- Two of these, one on each side of a link, form the lever by which an air cylinder lifts an arm.
- Datum: the link's pivot axis, x forwards.
- The link's round boss, 101.6 mm in diameter, passes through at the datum and is welded in.
- Ahead of it lies the link's box tube, 101.6 mm high with 6.4 mm corners; the plate is welded to its flat side.
- A 35 mm pin for the cylinder stands at x = -378, 21 mm up, in line through both plates.
- A 57 mm round bar joins the plates at x = -857, 21 mm up.
- The cylinder pulls down with 21.1 kN at most, shared by the pair.
- 120 a year.

The pull makes 21.1 kN × 0.378 m = 8.0 kN m at the pivot, just where the boss takes the middle out of the plate. I make the plate 132 mm high there and 9.53 mm thick. Above and below the hole 15 mm remains. If the boss gave no help, the pair would see 8.0 kN m / 29,800 mm³ = 268 MPa, so it has to be S355. In fact the welded boss shares the load.

Forwards the plate runs 300 mm and tapers to 84 mm, so that its front end lands on the tube's flat side, which is 89 mm high. Backwards it tapers to 86 mm at its end. Broad radii soften the changes in outline.

Laser cutting gives the outline and a boss hole with 0.4 mm of play. Welding will move the plates, so the 35 mm pin hole is milled afterwards, through both in line.

The model, in FreeCAD:

```python
"""Tail plate."""

import math
import FreeCAD as App
import Part
from FreeCAD import Vector

T10 = 9.53
BOSS_D = 101.6
TAIL_PIN, TAIL_PIN_UP = 378, 21
TAIL_LENGTH = 900
TAIL_LAP = 300
TAIL_ROOT = 66
TAIL_END_R = 43
TAIL_RISE = 21
EYE_PIN_D = 35


def outline(*corners):
    """A polygon face; the third number rounds that corner."""
    points = [Vector(x, y, 0) for x, y, radius in corners]
    arcs = []
    for i, (x, y, radius) in enumerate(corners):
        corner = points[i]
        back = (points[i - 1] - corner).normalize()
        ahead = (points[(i + 1) % len(points)] - corner).normalize()
        inward = (back + ahead).normalize()
        half = back.getAngle(ahead) / 2
        setback = radius / math.tan(half)
        arcs.append((
            corner + back * setback,
            corner + inward * (radius / math.sin(half) - radius),
            corner + ahead * setback,
        ))
    edges = []
    for i, (start, middle, end) in enumerate(arcs):
        edges.append(Part.Arc(start, middle, end).toShape())
        edges.append(Part.LineSegment(end, arcs[(i + 1) % len(arcs)][0]).toShape())
    return Part.Face(Part.Wire(edges))


def cut_out(shape, points, diameter):
    """Round holes through the plate."""
    for x, y in points:
        shape = shape.cut(Part.makeCylinder(diameter / 2, T10 + 2, Vector(x, y, -T10 / 2 - 1)))
    return shape


low, high = TAIL_RISE - TAIL_END_R, TAIL_RISE + TAIL_END_R
profile = outline(
    (TAIL_LAP, -42, 10),
    (TAIL_LAP, 42, 10),
    (TAIL_ROOT, TAIL_ROOT, 100),
    (-TAIL_LENGTH, high, 35),
    (-TAIL_LENGTH, low, 35),
    (-TAIL_ROOT, -TAIL_ROOT, 100),
    (TAIL_ROOT, -TAIL_ROOT, 100),
)
profile.translate(Vector(0, 0, -T10 / 2))
plate = profile.extrude(Vector(0, 0, T10))
plate = cut_out(plate, [(0, 0)], BOSS_D + 0.4)
plate = cut_out(plate, [(-TAIL_PIN, TAIL_PIN_UP)], EYE_PIN_D)

result = plate
Part.show(result)
```
